A survey boat lowers a water profiler, 92 mm across, on a 10 mm cable through an open well, and the well's lower end needs a smooth mouth that leads the cable out at any angle and guides the profiler back in. The well is an aluminium pipe of 457 mm outside diameter and 6 mm wall, its foot cut at a 13 degree slope, and the cable hangs 10 mm off its axis, carries up to 50 kg and must not be bent tighter than 90 mm radius. The parked profiler ends about 285 mm above the pipe's foot, the mouth lives in seawater, and four are made a year.

The cable's bend limit sets the main curve. The face it runs on has a 100 mm radius, from a throat of 244 mm out to a flat rim of 480 mm. The rim covers the pipe's foot and overhangs it by at least 5 mm, which makes a ledge for the weld. The throat is 152 mm wider than the profiler.

Above the throat the curve goes on for another 30 degrees, so the cable also finds a round surface when it swings inside the well. The sheet ends with that curve, at a 271 mm hole whose edge is rounded to 1.5 mm. A lip turned in to a 250 mm hole, 3 mm back from the throat, isn't enough, because the mouth is tilted 13 degrees with the pipe's foot, while the cable comes down nearly plumb. On the high side such a lip's square edge stands up to 9 mm inside the curve, and even a cable that leans out by 7 degrees meets the edge 3 mm before the curve. There it chafes, and the profiler can catch under the edge on its way up. Without a lip, the edge stays 4 mm clear of a plumb cable on the curve. The whole mouth is 149 mm high, and stays well below the parked profiler.

Spinning needs only a mandrel, which suits four a year. The mandrel must be split, because the throat is narrower than both ends. The 4 mm sheet of 5052 is annealed between two stages and welds to the aluminium pipe.

CAD program (CadQuery, mm):

```python
"""Bellmouth. Welded under the well, it gives the cable a round lead and guides the profiler in; z runs down from its top edge, and the pipe's foot stands at z = 146."""

import math
import cadquery as cq

BELL_THROAT, BELL_R, BELL_RIM, BELL_T, BELL_TURN = 244, 100, 480, 4, 30  # the bellmouth under the winch; it curves so many degrees past its throat


def sin(angle):
    return math.sin(math.radians(angle))


def cos(angle):
    return math.cos(math.radians(angle))


BELL_NECK = BELL_R * sin(BELL_TURN)  # from its top to its throat
BELL_TOP_R = BELL_THROAT / 2 + BELL_R * (1 - cos(BELL_TURN))  # the sheet ends here with the curve; a lip would stand in the cable's way
BELL_H = BELL_NECK + BELL_R
BELL_EDGE = 1.5  # rounding of the top edge


def bell_line(out):
    """The points of the bellmouth's profile from its top to its rim, so far outside the face that the cable runs on."""
    x, r = BELL_THROAT / 2 + BELL_R, BELL_R - out  # the flare's centre and radius
    half = (90 + BELL_TURN) / 2
    top = (BELL_TOP_R + out * cos(BELL_TURN), out * sin(BELL_TURN))
    middle = (x - r * sin(half), BELL_NECK + r * cos(half))
    return top, middle, (x, BELL_H - out), (BELL_RIM / 2, BELL_H - out)


inside, outside = bell_line(0), bell_line(BELL_T)
profile = (
    cq.Sketch()
    .arc(*inside[:3])
    .segment(inside[2], inside[3])
    .segment(inside[3], outside[3])
    .segment(outside[3], outside[2])
    .arc(outside[2], outside[1], outside[0])
    .segment(outside[0], inside[0])
    .assemble()
    .vertices(">>Y[0] or >>Y[1]")
    .fillet(BELL_EDGE)
    .reset()
)
bell = cq.Workplane("XZ").placeSketch(profile).revolve(360, (0, 0, 0), (0, 1, 0))

result = bell
```
